Design the conducting cage for an induction motor's rotor: two-pole, 5.5 kW, about 2,900 rpm.

The laminated core is 105 mm in diameter and 120 mm long. It has 20 closed slots, each 94 mm² in section, between radii of 36 and 51 mm and twisted 15° end to end. All the bars must be joined electrically at both ends.

Past the core, the stator winding leaves a bore of 109 mm, and the shaft has a collar 45 mm in diameter. There is 40 mm of free length at each end. The finished rotor has to be balanced, and needs somewhere to add weight.

Our die-casting machines can't run pure aluminium. Output is 3,000 rotors a year.

Twisted, closed slots can't take ready-made bars, so the cage is die cast straight into the core. The alloy is A380, the castable choice here. It conducts worse than pure aluminium, so the bars fill the slots completely and the end rings are generous.

With 20 bars and two poles, a ring carries 1 / (2 sin 9°) = 3.2 times the current of one bar. Each ring has about 480 mm², 5.1 times a bar's section, so the rings run cooler than the bars.

The rings are 28 mm deep. Their outside diameter of 103.6 mm stays 2.7 mm clear of the winding all round, and their 48 mm bore clears the shaft's collar. A groove 21 mm deep in each end face takes balancing weights. All the ring's walls taper, so the die can pull off.

CAD program (CadQuery, mm):

```python
"""Cage."""

import cadquery as cq

CORE_L = 120
SLOTS = 24
BARS = 20
SKEW = 360 / SLOTS
END_RING = 28
END_RING_WEB = 7


def rotor_bars():
    """Skewed by one stator slot over the core, between parallel teeth 7 wide; they run 1 into each end ring."""
    section = (
        cq.Sketch()
        .polygon([(36, -2.15), (51, -4.5), (51, 4.5), (36, 2.15), (36, -2.15)])
        .vertices("<X")
        .fillet(1.5)
        .reset()
        .vertices(">X")
        .fillet(3)
        .reset()
    )
    bar = (
        cq.Workplane("XY", origin=(0, 0, -1))
        .placeSketch(section)
        .twistExtrude(CORE_L + 2, SKEW * (CORE_L + 2) / CORE_L)
        .val()
    )
    return cq.Workplane("XY").polarArray(0, 0, 360, BARS).eachpoint(lambda loc: bar.moved(loc))


def end_rings():
    """The groove in each takes the balancing weights."""
    section = (
        cq.Sketch()
        .polygon(
            [
                (24, 0),
                (51.8, 0),
                (51.3, END_RING),
                (45, END_RING),
                (44.3, END_RING_WEB),
                (31.7, END_RING_WEB),
                (31, END_RING),
                (24.8, END_RING),
                (24, 0),
            ]
        )
        .vertices("not <Y")
        .fillet(1)
        .reset()
    )
    end = cq.Workplane("XZ").placeSketch(section).revolve(360, (0, 0, 0), (0, 1, 0))
    return end.rotate((0, 0, 0), (1, 0, 0), 180).union(end.translate((0, 0, CORE_L)))


result = end_rings().union(rotor_bars())
```
